Design the cushion between a leg exoskeleton's shin support and the wearer. The support is a rigid metal arm with a round inner face of 50.5 mm radius. It starts at the leg's outer side and runs 106 degrees round, past the front. It reaches from 97 to 134 mm below the knee axis. A thin plate goes on below it, down to 199 mm, but only over the first 62 degrees from the outer side. It has the same inner radius only from 46 degrees on; before that it lies up to 5.4 mm further out. Button heads of M3 screws, 5.7 mm across, stand 1.75 mm out of these inner faces: two on the arm, 100 degrees round, at 106 and 126 mm below the knee axis, and two on the plate, 52 degrees round, at 146 and 188 mm.

In a stumble the shin presses forward on the arm with 1,360 N, and in each level step with 580 N. The arm's edges and end mustn't touch the skin. Sweat is constant, so users must be able to peel the cushion off and wash it. Yearly need: 200.

Soft, washable and cheap to cut: foam, 6 mm thick, cut flat and then set round a warm form so that it lies against the 50.5 mm face without creasing. Self-adhesive hook and loop holds it to the arm, and lets it peel off.

The pad is 103 mm high, from 91 to 194 mm below the knee, so it covers the arm's top and lower edges and goes on over the plate and both its screw heads. From 100 to 184 mm, it would leave the arm's top 3 mm bare and stop 1 mm short of the plate's lower head. The pad's arc runs from 8 degrees past the outer side to 40 degrees past the front, with a straight 7 mm at each end. That takes it back to where the arm starts, and beyond the arm's tip, which ends 16 degrees past the front. An arc from 20 degrees past the outer side would leave the arm's first 10 mm bare. The corners are rounded by 6 mm so that they don't lift.

The arm backs the pad over its full height of 37 mm, about 64 mm wide seen from the front. A stumble therefore gives 1,360 / (37 × 64) = 0.57 MPa, and a level step 0.24. Those are means. Most of this face slants, and would push the leg inboard; if only the 16 degrees to each side of the front bear, 28 mm wide, they become 1.3 and 0.56 MPa. That is hard on a shin bone, and has to be tried on wearers.

The arm's two screw heads lie under this loaded foam, over the bone, and button heads leave only 4.25 mm of its 6. The arm's designer is therefore asked to change them, before anyone wears the pad, to countersunk M3 x 6 screws, sunk flush in 90-degree countersinks 6.7 mm across: the heads need 1.9 mm, and the arm is 2.6 mm thick there.

The model, in CadQuery:

```python
"""Shin pad. X points forward, Y inboard and Z up from the knee axis; its angles count from the front, with the outer side at -90."""

import math
import cadquery as cq

SHIN_AXIS = (-6, 83)
HOOK_R = 50.5
FOAM = 6
SHIN_PAD_Z = -142.5  # 103 high, the pad covers the arm's top edge and the plate's lower screw head
WIDTH = 103
START, END = -82, 40
CORNER = 6


def polar(r, angle, x=0, y=0):
    return x + r * math.cos(math.radians(angle)), y + r * math.sin(math.radians(angle))


def leaving(drum, angle, length):
    """An end point: that far along the tangent which leaves the drum at that angle."""
    return polar(length, angle + 90, *polar(drum[2], angle, *drum[:2]))


HOOK_INSIDE = (*SHIN_AXIS, HOOK_R)
PAD_INSIDE = (*SHIN_AXIS, HOOK_R - FOAM)
MIDDLE = (START + END) / 2

result = (
    cq.Workplane("XY", origin=(0, 0, SHIN_PAD_Z - WIDTH / 2))
    .moveTo(*leaving(HOOK_INSIDE, START, -FOAM - 1))
    .lineTo(*leaving(HOOK_INSIDE, START, 0))
    .threePointArc(leaving(HOOK_INSIDE, MIDDLE, 0), leaving(HOOK_INSIDE, END, 0))
    .lineTo(*leaving(HOOK_INSIDE, END, FOAM + 1))
    .lineTo(*leaving(PAD_INSIDE, END, FOAM + 1))
    .lineTo(*leaving(PAD_INSIDE, END, 0))
    .threePointArc(leaving(PAD_INSIDE, MIDDLE, 0), leaving(PAD_INSIDE, START, 0))
    .lineTo(*leaving(PAD_INSIDE, START, -FOAM - 1))
    .close()
    .extrude(WIDTH)
    # the pad's four corners, across the foam
    .edges()
    .filter(lambda e: abs(e.Length() - FOAM) < 0.001)
    .fillet(CORNER)
)
```
